- A screened data cable enters a metal housing through a gland. This part presses the cable's braid against the gland body all round, so that the screen is earthed there.
- Cable: 9.5 mm over its jacket. The jacket ends inside the gland, and the braid can be folded back from that end.
- Gland body, heights from its shoulder on the housing: a 9.7 mm bore opens at 45° from 1.2 mm up, and becomes a straight 12.5 mm bore at 2.6 mm.
- Pressure comes from a rubber tube seal round the jacket, whose near face lies 3.7 mm up. A nut pushes it toward the cone.
- The cable stays still. Indoor air, 0 to 50 °C; the contact must last for years.
- 300 a year.

The braid needs an even squeeze between two metal cones, and the body already offers one at 45°. This ring is the other. Its cone has the same angle and grows from 10.3 to 12.3 mm across, so the folded braid is gripped along the whole slope.

The 9.7 mm bore slides over the jacket, which ends level with the ring's tip. A flat 0.3 mm wide at the tip keeps a knife edge away from the strands. The outside leaves 0.1 mm a side in the body's bore, and the flat back face takes the push of the rubber. The ring is 2.2 mm long.

It is turned from brass bar, which conducts and cuts freely, then nickel plated so that the contact does not tarnish. All its surfaces are round, so no milling is needed.

The model, in build123d:

```python
"""Screen ring."""

from build123d import *

DATA_GLAND = dict(x=65, y=11, thread=12, body=15, body_l=14, nut_l=11.5, cable=9.5, seal=12.5, tube="9 x 12")
GLAND_WALL = 1
GLAND_NUT_IN, GLAND_NOSE_L, SEAL_L, SEAL_SQUEEZE = 4, 2, 5, 0.7
SCREEN_CONE_Z, SCREEN_RING_LAND = 1.2, 0.3  # the 45 degree seat of the braid in the data gland


def half_section(outside, inside=()):
    """The face that is revolved into a turned piece. A bore that stops short of an end is blind."""
    (_, low), (_, high) = outside[0], outside[-1]
    bore = list(inside) or [(0, low), (0, high)]
    if bore[0][1] > low:
        bore = [(0, low), (0, bore[0][1])] + bore
    if bore[-1][1] < high:
        bore += [(0, bore[-1][1]), (0, high)]
    with BuildSketch(Plane.XZ) as section:
        Polygon(*[(d / 2, z) for d, z in list(outside) + bore[::-1]], align=None)
    return section.sketch


def plain(d, low, high):
    return [(d, low), (d, high)]


def gland_sizes(gland):
    """The cable's bore, the nut's thread, and the heights at which that thread, the nut's nose and the seal start."""
    start = gland["body_l"] - GLAND_NUT_IN
    return round(gland["cable"] + 0.24, 1), gland["body"] - 2 * GLAND_WALL, start, start - GLAND_NOSE_L, start - GLAND_NOSE_L + SEAL_SQUEEZE - SEAL_L


def screen_ring_outlines():
    (bore, *_, floor), d, tip = gland_sizes(DATA_GLAND), DATA_GLAND["seal"] - 0.2, SCREEN_CONE_Z + SCREEN_RING_LAND
    return [(bore + 2 * SCREEN_RING_LAND, tip), (d, SCREEN_CONE_Z + (d - bore) / 2), (d, floor)], plain(bore, tip, floor)


with BuildPart() as cone:
    revolve(half_section(*screen_ring_outlines()), Axis.Z)

result = cone.part
```
